A soft silicone liner has to be held inside a rigid hand socket by one screw, and taken out for washing. This part sits in the liner and receives that screw.

Measure from the socket's outer surface, inward. The screw is an M4 × 5 button head that seats at 0. The socket has a 6.2 mm hole there. From 3 mm in, the hole opens into a recess 16 mm across, filled by a pad of the liner. The wearer's skin begins about 6 mm in, and must feel nothing hard.

The silicone is moulded round the part at 165 °C, with the thread plugged, and must not let go when the liner is tugged or the screw is turned. Sweat reaches it every day. Quantity: 300 a year.

Silicone bonds poorly to steel, so the grip has to come from shape. A 12 mm flange, 1 mm thick, lies inside the pad. Four 1.5 mm holes through it let the silicone run from one side to the other, which helps to stop the part from pulling out.

Silicone alone can't stop the part from turning with the screw. The four plugs of silicone would have to shear at both faces of the flange, 14.1 mm² in all, 4.5 mm from the axis, and at about 5 MPa they do so at 0.32 N·m; a light pull on the hex key gives 0.5 N·m. So the boss is 6 mm square, with its flats facing the four holes. It measures 8.5 mm across the corners and doesn't enter a round 6.2 mm hole, so I ask the socket's designer to make that hole 6.2 mm square, also through the rubber patch that forms its outer 0.7 mm. The liner's mould has to hold the boss the same way round as the hole. The 2.3 mm of nylon under the patch then takes the turning: 0.5 N·m puts 50 N on each of the four corners, 2.5 mm from the axis, and on a strip 1 mm wide that is 22 MPa, about half of what the nylon bears. The model below doesn't include the socket.

The boss rises 4.1 mm from the flange to the socket's surface. The screw therefore tightens on metal, and doesn't squeeze the liner. That depth leaves 1 mm of silicone over the flange's outer face and about as much on the skin side.

The M4 thread runs right through, 5.1 mm in all, so a screw of exactly 5 mm ends just inside it. The longest that its tolerance allows, 5.24 mm, stands out 0.14 mm, but the silicone there still keeps it off the skin.

I turn it from 316 stainless for the sweat, mill the boss's four flats, drill the four holes and tumble it. Both outer end edges are chamfered 0.3 mm.

The model, in build123d:

```python
"""Liner anchor. z = 0 is the flange's outer face, 4.1 mm in from the socket's outer surface; z points outward."""

from build123d import *

ANCHOR_SQUARE, ANCHOR_FLANGE_D, ANCHOR_FLANGE_T, ANCHOR_LENGTH = 6, 12, 1, 4.1  # the screw seats on its square boss, and ends within its flange
ANCHOR_KEYS, ANCHOR_KEY_R, ANCHOR_KEY_D = 4, 4.5, 1.5  # holes in the flange, which the silicone runs through
LEAD_IN = 0.3
BOTTOM, TOP = (Align.CENTER, Align.CENTER, Align.MIN), (Align.CENTER, Align.CENTER, Align.MAX)


def anchor_blank():
    with BuildPart() as blank:
        Cylinder(ANCHOR_FLANGE_D / 2, ANCHOR_FLANGE_T, align=TOP)
        Box(ANCHOR_SQUARE, ANCHOR_SQUARE, ANCHOR_LENGTH, align=BOTTOM)  # its flats face the flange's holes, and keep it from turning in the socket
        chamfer([edge for k in (0, -1) for edge in blank.edges().group_by(Axis.Z)[k]], LEAD_IN)
        with PolarLocations(ANCHOR_KEY_R, ANCHOR_KEYS):
            Hole(ANCHOR_KEY_D / 2)
    return blank.part


with BuildPart() as anchor:
    add(anchor_blank())
    Hole(4 / 2)  # M4

result = anchor.part
```
